A small brushed motor drives a crown wheel at right angles, and this pinion sits on its shaft. All distances are from the motor's front face.

The shaft is 2.0 mm, knurled, and 7.0 long. The motor's boss stands out 1.7. The crown wheel has 34 teeth of module 0.5. They reach across our axis from 2.7 to 3.8, and their pitch plane lies 2.5 to one side of it. The crown's disc begins 3.2 to that side, and another gear starts at 8.7. Ten teeth are needed for the ratio.

Speed is 9,000 rpm, and the stall torque 3 mN m. It runs in grease, and must never creep off or slip. Two go in each toy, 100,000 a year.

At 3 mN m the teeth see only 3 / 2.5 = 1.2 N, so a moulded PA6 pinion is enough, and it is tough enough to be pressed on a knurl.

The bore is 1.94 mm, 0.06 tight. It is blind and 5.1 mm deep. The shaft's end stands on its floor, which sets the pinion 1.9 mm from the motor, 0.2 clear of the boss, without a gauge.

The teeth are 4.0 mm long, from 1.9 to 5.9, and cover the crown's teeth with room at both ends. Their tips are 6.0 mm across, 0.2 mm clear of the crown's disc. Beyond them a plain 3.7 mm hub carries the grip on to the shaft's end and stops at 8.0, short of the next gear.

The closed end has a further use: one gate in its middle fills all ten teeth alike.

The model, in CadQuery:

```python
"""Motor pinion. Pressed over the shaft's knurl until the shaft's end stands on the floor of its bore.
z = 0 is its open end, 1.9 from the motor's front face, and z points away from the motor."""

import math
import cadquery as cq

MODULE, BACKLASH = 0.5, 0.1
PINION = 10
GEAR_PIN = 2.0
MOUTH = 0.3
SHAFT_L = 7.0
MOTOR_BOSS_L = 1.7
PINION_GAP = MOTOR_BOSS_L + 0.2
PINION_FACE = 4.0
PINION_L = 6.1


def gear_outline(module, teeth, backlash):
    """Involute teeth of 20 degrees, with a gap on +x."""
    r, involute = module * teeth / 2, lambda a: math.tan(a) - a
    base, tip, root = r * math.cos(math.radians(20)), r + module, r - 1.25 * module
    start = max(base, root + 0.1 * module)

    def flank(radius, k, side):
        half = (math.pi / 2 * module - backlash) / (2 * r) + involute(math.radians(20)) - involute(math.acos(min(1, base / radius)))
        angle = (k + 0.5) * math.tau / teeth + side * half
        return radius * math.cos(angle), radius * math.sin(angle)

    middle = (start + tip) / 2
    outline = cq.Workplane("XY").moveTo(*flank(start, -1, 1))
    for k in range(teeth):
        outline = (
            outline
            .lineTo(*flank(root, k - 1, 1))
            .lineTo(*flank(root, k, -1))
            .lineTo(*flank(start, k, -1))
            .threePointArc(flank(middle, k, -1), flank(tip, k, -1))
            .lineTo(*flank(tip, k, 1))
            .threePointArc(flank(middle, k, 1), flank(start, k, 1))
        )
    return outline.close()


bore = GEAR_PIN - 0.06
bore_l = SHAFT_L - PINION_GAP

teeth = gear_outline(MODULE, PINION, BACKLASH).extrude(PINION_FACE)
hub = cq.Workplane("XY", origin=(0, 0, PINION_FACE)).circle(3.7 / 2).extrude(PINION_L - PINION_FACE)

# The bore with the chamfer at its mouth, as (radius, z)
shaft_bore = (
    cq.Workplane("XZ")
    .polyline([(0, 0), (bore / 2 + MOUTH, 0), (bore / 2, MOUTH), (bore / 2, bore_l), (0, bore_l)])
    .close()
    .revolve(360, (0, 0, 0), (0, 1, 0))
)

result = teeth.union(hub).cut(shaft_bore)
```
